A radar hangs from an aircraft on tubes of non-metallic laminate, 17 mm outside with a 2 mm wall. Each has a 9 mm hole in one side, where a lead enters. The hole weakens the tube, and this part makes up for it.

Requirements:
- Fits round the tube and leaves the 9 mm hole open.
- A rubber grommet for a 9 mm hole seals the lead on the outside. It can span 3.4 mm of wall in all.
- Replaces at least the tube wall that the hole removes, about 19 mm² of section.
- Stands close to radar antennas, so no metal.
- Stays on in rain, sun and vibration.
- 4,000 a year.

A plain ring round the hole does the job. I saw it from phenolic laminate tube, which the radar does not see and which bonds well to a laminate strut.

The grommet limits the wall: 3.4 − 2 leaves 1.4 mm for band and glue. The band is 1.2 mm thick, with a bore of 17.1 mm for the bond and an outside of 19.5 mm. Across the hole it still has about 58 mm² of section, three times what the hole took from the tube.

It is 16 mm long, so 3.5 mm of laminate remains above and below the 9 mm hole and carries the load round it. The hole is drilled through one side only; the closed back ties the ring together. The outside is painted and the bore left bare for the glue.

The model, in CadQuery:

```python
"""Strut band. Strengthens the strut round the lead's hole, which faces -x. Origin on the strut's axis, level with the hole's middle."""

import cadquery as cq

STRUT_LEAD_D = 9
BAND_D, BAND_WALL, BAND_L = 19.5, 1.2, 16  # round each strut where its lead enters


def tube(d, wall, length):
    return cq.Workplane("XY").circle(d / 2).circle(d / 2 - wall).extrude(length)


lead_hole = cq.Workplane("YZ").circle(STRUT_LEAD_D / 2).extrude(-BAND_D)
band = tube(BAND_D, BAND_WALL, BAND_L).translate((0, 0, -BAND_L / 2)).cut(lead_hole)

result = band
```
